Needed 400 times a year, this plate ties together the two side frames of a ball-thrower tower and carries its feeder. From the feed motor's shaft, with y to the rear, the frames offer M4 threads at (±78, −104) and (±78, 84). The motor hangs below by M4 threads at x −8 and 32, y ±12.5, has a 14 mm boss round its shaft, and gives up to 3 N m. Balls of 74 mm, at most 75.5 mm, drop through at (0, 58). A bowl above, with 30 N of balls, needs M4 fixings at (±74, ±30). In front sit a camera hub with M3 ears at (±45, −148) and a 26 by 10 mm snap-in socket at (0, −118), both plugged from above. The surrounding shell leaves 112 mm to either side and 207 mm to the front. From y 106 back, the side frames rise past the plate as two columns, 128 mm apart.

Everything here fastens to one level, so a flat plate does the job: 2.5 mm 5052, laser-cut in one pass, with all hole positions true to each other.

The main body is 172 mm wide and covers the frames' fixing points. Behind the 80 mm drop hole it narrows to fit between the columns and runs on to y 112, which leaves a 14 mm web there. Between that hole and the 14.2 mm hole for the motor's boss remain 11 mm.

A tongue, 104 mm wide, reaches forward to y −158. It carries the hub and the socket's cut-out in front of the motor and bowl fixings, where a hand can plug in leads from above. The bowl's holes are 5.4 mm and the hub's 4.2 mm, for press-in nuts, since nobody can hold a loose nut underneath once the tower is closed. A window of 110 by 64 mm takes out about 46 g.

CAD program (FreeCAD, mm):

```python
"""Top plate. Its tongue carries the sockets for the shell's leads, which are plugged in from above before the bowl goes in.

Places are in the tower's frame: the feed motor's shaft stands at x 0, y 44, and the plate's underside lies at z 460.5."""

import math
import FreeCAD as App
import Part
from FreeCAD import Vector

CLEARANCE = {2.5: 2.9, 3: 3.4, 4: 4.5, 5: 5.5, 8: 9}
CLINCH = {3: (4.2, 6.3, 1.5), 4: (5.4, 7.9, 2)}  # hole, body, height
GEARBOX_HOLES = [(x, y) for x in (-8, 32) for y in (12.5, -12.5)]
SHAFT_BOSS = 14
FRAME_X = 64
FRAME_T = 2.5
FRAME_WING = 86
FRAME_TOP = 460.5
WING_X = 78
TOP_TABS, TOP_SCREWS_Y = ((-75, -45), (112, 142)), (-60, 128)
EAR = 5
USB_SIZE = (80, 26, 14)
USB_Y = -104
SHELL_SOCKET = (26, 10)
SHELL_SOCKET_Y = -74
FEED_Y = 44
POCKET_R = 58
DROP_D = 80
BOWL_SCREWS = [(x, FEED_Y + y) for x in (74, -74) for y in (30, -30)]


def both_sides(half):
    """A whole outline from its left half."""
    return [*half, *[(-p[0], *p[1:]) for p in reversed(half) if p[0]]]


def rounded(corners):
    """A face inside corners (x, y, radius)."""
    points, ends = [Vector(x, y, FRAME_TOP) for x, y, r in corners], []
    for k, p in enumerate(points):
        a = (points[k - 1] - p).normalize()
        b = (points[(k + 1) % len(points)] - p).normalize()
        r, half = corners[k][2], a.getAngle(b) / 2
        middle = (a + b).normalize()
        ends.append((p + a * (r / math.tan(half)), p + middle * (r / math.sin(half) - r), p + b * (r / math.tan(half))))
    edges = []
    for (a, m, b), after in zip(ends, ends[1:] + ends[:1]):
        edges.append(Part.Arc(a, m, b).toShape())
        edges.append(Part.LineSegment(b, after[0]).toShape())
    return Part.Face(Part.Wire(edges))


def rounded_rectangle(width, height, radius, y):
    """A face centred on x 0 and y."""
    return rounded(both_sides([(width / 2, y - height / 2, radius), (width / 2, y + height / 2, radius)]))


TOP_SCREWS = [(s * WING_X, y) for s in (1, -1) for y in TOP_SCREWS_Y]
FEED_SCREWS = [(x, FEED_Y + y) for x, y in GEARBOX_HOLES]
DROP = (0, FEED_Y + POCKET_R)
USB_SCREWS = [(s * (USB_SIZE[0] / 2 + EAR), USB_Y) for s in (1, -1)]

front, rear, tongue = TOP_TABS[0][0], TOP_TABS[1][1], USB_SCREWS[0][0] + 7
up = Vector(0, 0, FRAME_T)
plate = rounded(both_sides([(tongue, USB_Y - 10, 6), (tongue, front, 6), (FRAME_WING, front, 6), (FRAME_WING, rear, 6), (FRAME_X - 8, rear, 4),
                            (FRAME_X - 20, rear + 14, 6)])).extrude(up)

openings = [
    rounded_rectangle(110, 64, 12, -24).extrude(up),
    rounded_rectangle(SHELL_SOCKET[0] + 0.2, SHELL_SOCKET[1] + 0.2, 1, SHELL_SOCKET_Y).extrude(up),
]
for d, places in ((DROP_D, [DROP]), (SHAFT_BOSS + 0.2, [(0, FEED_Y)]), (CLEARANCE[4], FEED_SCREWS + TOP_SCREWS), (CLINCH[4][0], BOWL_SCREWS),
                  (CLINCH[3][0], USB_SCREWS)):
    for x, y in places:
        openings.append(Part.makeCylinder(d / 2, FRAME_T + 2, Vector(x, y, FRAME_TOP - 1)))

result = plate.cut(openings)
Part.show(result)
```
